This is the longest arm of a six-rotor drone, used on both sides in mirrored positions, so 6,000 are made a year. Along it from the rotor axis come a 5 N motor with M3 holes at 16 to 19 mm or M2 holes at 12 to 16 mm, a 5.5 mm leg with an M3 thread at 42.2 mm, and two body plates that grip it from 120.6 mm inward with M3 bolts at 125.6 and 139.8 mm, their gap following the arm's thickness; the boards' M3 screw heads, each with 7 mm of room across, stand in that gap at 139.6 mm, 8.0 mm to one side, and at 141.8 mm, 7.5 mm to the other. In a hard landing the foot, 50 mm below the arm, takes 22.4 N upward and 11.2 N outward together, and the arm must not conduct.

Bending near the body decides this arm. Its most stressed section lies at a triangular window by the root, 75.4 mm from the leg, where the landing gives 22.4 x 75.4 + 11.2 x 51.5 = 2,266 N mm. In 3 mm FR4, with 13 mm of net width, that is 116 MPa. In 2 mm it would be 261 MPa, too near the laminate's 340 MPa once the window's corners add their share. So it is 3 mm, drilled and routed, and insulating as asked.

The arm widens from 16.8 mm at the neck to 19.4 mm at the root, as the bending grows. Windows beside the leg, and triangles further in, take weight out between.

Inside the body the root narrows to a tongue 8 mm wide round the inner bolt, which just passes the screw heads. Being symmetrical, the arm fits either side. There is a spare 3.2 mm hole at 96 mm.

The part in build123d (millimetres):

```python
"""Middle arm."""

import math
from build123d import *

ARM_T = 3  # stock laminate; with the 2 mm body plate above it, it makes up the 5 mm between the frame's 30 and 35 mm posts
INSIDE_R = 1  # inside corners of windows and outlines
M3_HOLE = 3.2
M2_HOLE = 2.2
PAD_HALF = 12.5
PAD_NOSE, PAD_NOSE_R = 16.4, 14
PAD_CORNER, PAD_SHOULDER = 10.5, -9
PAD_BULGE, PAD_BULGE_R = 0.8, 4
NECK = (-14, 8.4)
SHAFT_HOLE = 9
MOTOR_M3 = (16, 19)  # the standard 16 x 19 mm M3 pattern of 22xx motors, either way round
MOTOR_M2 = 16  # the standard 12 x 16 mm M2 pattern of 18xx motors
LEG_AT = -42.2
TRUSS_HALF, TRUSS_R = 6.1, 3
ISLAND = (LEG_AT, 4.8, 6)  # the side windows give way to the leg
TRUSS_OUTER = [(-22.4, TRUSS_HALF), (-36, 1.15, TRUSS_R)]  # a side window's corners, outboard and inboard of the island
TRUSS_INNER = [(-49, 1.4, TRUSS_R), (-63.5, TRUSS_HALF)]
NECK_TRIANGLE = (-16.4, -30.5, 4.6)  # base, apex, half width
TWIN_TRIANGLES = [(-68, -54, 4.6), (-70.3, -84.3, 4.6)]
MIDDLE_TRIANGLE = (-118.6, -106.5, 3.5)
SPARE_HOLE_AT = -96
MIDDLE_HALF = 9.7
MIDDLE_BOLTS, MIDDLE_LOBE = [(-125.6, 0), (-139.8, 0)], -120.6
ROOT_END, ROOT_TAPER, ROOT_R = 4.5, 15, 3  # the roots' ends between the plates
TONGUE_L, TONGUE_HALF = 6.5, 4  # a root ends in a tongue, which leaves 7 mm across at each board hole for an M3 head, nut or spacer


def rounded(corners, radius=0):
    """A face through corners (x, y), rounded to radius; a third value is that corner's own radius."""
    with BuildSketch() as face:
        with BuildLine():
            FilletPolyline(*[c[:2] for c in corners], radius=[c[2] if len(c) > 2 else radius for c in corners], close=True)
        make_face()
    return face.sketch


def flipped(side):
    """The same corners on the other side of the x axis, on the way back."""
    return [(x, -y, *r) for x, y, *r in reversed(side)]


def triangle(base, apex, half):
    """A truss window that points along x."""
    return rounded([(base, half), (apex, 0), (base, -half)], INSIDE_R)


def corners_near(sketch, points, reach):
    return [v for v in sketch.vertices() if any(math.dist((v.X, v.Y), p) < reach for p in points)]


def arm_sketch(edge, bolts, inner_truss):
    """What all arms share: motor pad, truss round the leg, and a root that narrows to a tongue round its inner bolt."""
    end = bolts[-1][0] - ROOT_END
    root = [(end + ROOT_TAPER, edge[-1][1], ROOT_R), (end + TONGUE_L, TONGUE_HALF, ROOT_R), (end, TONGUE_HALF, ROOT_R)]
    side = [(PAD_CORNER, PAD_HALF), (PAD_SHOULDER, PAD_HALF), (*NECK, INSIDE_R), *edge, *root]
    with BuildSketch() as arm:
        add(rounded([(PAD_NOSE, 0, PAD_NOSE_R), *side, *flipped(side)]))
        with GridLocations(0, 2 * (PAD_HALF + PAD_BULGE - PAD_BULGE_R), 1, 2):
            Circle(PAD_BULGE_R)
        fillet(corners_near(arm, [(0, PAD_HALF), (0, -PAD_HALF)], PAD_BULGE_R), PAD_BULGE_R)
        Circle(SHAFT_HOLE / 2, mode=Mode.SUBTRACT)
        for angle in (45, -45):
            SlotCenterToCenter(MOTOR_M2, M2_HOLE, rotation=angle, mode=Mode.SUBTRACT)
        with PolarLocations(sum(MOTOR_M3) / 4, 4):
            SlotCenterToCenter((MOTOR_M3[1] - MOTOR_M3[0]) / 2, M3_HOLE, mode=Mode.SUBTRACT)
        add(triangle(*NECK_TRIANGLE), mode=Mode.SUBTRACT)
        window = rounded([*TRUSS_OUTER, ISLAND, *inner_truss], INSIDE_R)
        add(window, mode=Mode.SUBTRACT)
        mirror(window, Plane.XZ, mode=Mode.SUBTRACT)
        with Locations((LEG_AT, 0), *bolts):
            Circle(M3_HOLE / 2, mode=Mode.SUBTRACT)
    return arm.sketch


with BuildPart() as arm:
    extrude(arm_sketch([(MIDDLE_LOBE, MIDDLE_HALF)], MIDDLE_BOLTS, TRUSS_INNER), ARM_T)
    with BuildSketch():
        for sizes in (*TWIN_TRIANGLES, MIDDLE_TRIANGLE):
            add(triangle(*sizes))
        with Locations((SPARE_HOLE_AT, 0)):
            Circle(M3_HOLE / 2)
    extrude(amount=ARM_T, mode=Mode.SUBTRACT)

result = arm.part
```
